A robot's forearm rolls in two thin angular-contact bearings, mounted back to back. Something has to hold their outer rings apart, and its length decides the preload.

- Bearings: 45 × 58 × 7 mm. The outer ring's face runs from 51.75 to 58 mm diameter.
- Housing: a 58 mm bore, 42 mm deep, filled by the two bearings and this part. A plate clamps the stack with four M4 screws, about 4 kN each.
- A C45 sleeve of 45.1 mm bore and 50 mm outside diameter turns inside, between the inner rings, and is clamped with them by four M4 screws of its own. It must be exactly as long as this part.
- The loaded arm puts about 120 N m across the pair, or 3.4 kN on each bearing; no more than that passes along the axis, besides the plate's clamping force.
- The preload must survive warming up. Sealed, greased space; 300 a year.

Two 7 mm bearings in a 42 mm bore leave 28 mm. The absolute length matters less than its match with the inner sleeve, since any difference adds to the preload or takes it away. So the end faces of both are ground together on one chuck, parallel within 0.008 mm, and the two stay a pair.

C45 steel expands like the sleeve; an aluminium spacer would change the preload as the joint warms. The load is light: the plate's 16 kN and at most 3.4 kN from the bearings make 19,400 N, which on 427 mm² of section is 45 N/mm². The clamping shortens the spacer by 0.005 mm and the sleeve, with its 366 mm², by 0.006 mm, so the two still match if both sets of screws are tightened alike.

The outside is 57.9 mm, so the spacer slides into the bore and doesn't locate anything. The 53 mm bore clears the turning sleeve by 1.5 mm all round and still covers most of the outer rings' faces. It is turned from tube, with chamfered outer edges, before grinding.

CAD program (FreeCAD, mm):

```python
"""Outer spacer."""

import FreeCAD as App
import Part
from FreeCAD import Vector

LEAD_IN = 0.5
ROLL_BEARING = (45, 58, 7)  # 71809
ROLL_SPAN = 42

bore = 53
outside = ROLL_BEARING[1] - 0.1
length = ROLL_SPAN - 2 * ROLL_BEARING[2]

# Both ends are chamfered on the outside
spacer = Part.makeCylinder(outside / 2, length)
rims = [e for e in spacer.Edges if isinstance(e.Curve, Part.Circle)]
spacer = spacer.makeChamfer(LEAD_IN, rims)

spacer = spacer.cut(Part.makeCylinder(bore / 2, length + 2, Vector(0, 0, -1)))

result = spacer
Part.show(result)
```
